Four posts hold a round steel cover in front of a reel's hub disc. Please design the post.

The disc's front face is the datum. The cover's inner face stands 127 mm from it. Both plates have 6.6 mm holes for M6 button-head screws, 12 mm long; the disc is 4 mm thick and the cover 2 mm. The posts stand at the corners of a 148 mm square.

An electronics box stands beside two of them, its wall 9 mm from the post's axis. Somebody will lean on the cover with 200 N, in any direction. The reel is used outdoors and gets wet. Quantity: 480 a year.

Bright 304 bar of 12 mm needs only facing, chamfering, drilling and tapping, so the post is turned with no work on its outside. It resists rust without a coating.

Twelve millimetres leaves 3 mm to the box's wall, and gives each plate a shoulder round its 6.6 mm hole. If the four posts share 200 N sideways at the cover, each one takes 50 × 127 / 159 mm³ = 40 MPa at its foot, where the thread hollows it. That is low for 304.

Both ends are alike, so the post can't be fitted the wrong way round. Each has M6 thread 13 mm deep in a 16 mm hole. The 12 mm screws enter 8 mm through the disc and 10 mm through the cover, and neither touches the end of the thread. The 127 mm length between faces sets the cover's distance, with no spacers.

The model, in build123d:

```python
"""Hub post."""

from collections import namedtuple
from math import radians, tan
from build123d import *

Turned = namedtuple("Turned", "outside inside")
Bore = namedtuple("Bore", "at along d depth tap tap_depth pitch countersink end", defaults=(0, 0, 0, 0, "point"))
UP, DOWN = (0, 0, 1), (0, 0, -1)
POST_D = 12
HUB_POST_L = 127


def post_bores(length):
    return [Bore((0, 0, z), along, 5, 16, 6, 13) for z, along in ((length, DOWN), (0, UP))]


def chamfered(turned):
    """The contours as (r, z, arc radius), with their chamfers drawn."""
    inside = turned.inside or [(0, turned.outside[0][1]), (0, turned.outside[-1][1])]
    loop = [(Vector(p[0] / 2, p[1]), *p[2:], 0, 0) for p in turned.outside + inside[::-1]]
    outer, inner = [], []
    for k, (corner, size, arc, *_) in enumerate(loop):
        ends = [corner + (loop[j % len(loop)][0] - corner).normalized() * size for j in (k - 1, k + 1)] if size else [corner]
        (outer if k < len(turned.outside) else inner).extend((p.X, p.Y, arc) for p in ends)
    return outer, inner[::-1]


def half_section(turned):
    outer, inner = chamfered(turned)
    points = outer + inner[::-1]
    legs = [(a[:2], b[:2], b[2]) for a, b in zip(points, points[1:] + points[:1]) if a[:2] != b[:2]]
    with BuildSketch(Plane.XZ) as sketch:
        with BuildLine():
            add([Edge.make_line(a, b) for a, b, radius in legs if not radius])
            for a, b, radius in legs:
                if radius:
                    RadiusArc(a, b, -radius)
        make_face()
    return sketch.sketch


def drill(bores):
    """Cuts holes into the part that is being built."""
    tools = []
    for b in bores:
        tip = 0 if b.end == "flat" else b.d / 2 / tan(radians(59))
        mouth = [(b.d, 0)]
        if b.countersink:
            mouth = [(b.countersink, -1), (b.countersink, 0), (b.d, (b.countersink - b.d) / 2)]
        elif b.tap:
            mouth = [(b.tap, 0), (b.tap, b.tap_depth), (b.d, b.tap_depth)]
        section = Wire.make_polygon([(d / 2, 0, z) for d, z in ((0, mouth[0][1]), *mouth, (b.d, b.depth), (0, b.depth + tip))])
        tools.append(Plane(Vector(b.at), z_dir=Vector(b.along)) * Solid.revolve(Face(section), 360, Axis.Z))
    add(tools, mode=Mode.SUBTRACT)


def post_shape(length):
    return Turned([(POST_D, 0, 0.5), (POST_D, length, 0.5)], [])


with BuildPart() as part:
    revolve(half_section(post_shape(HUB_POST_L)), Axis.Z)
    drill(post_bores(HUB_POST_L))

result = part.part
```
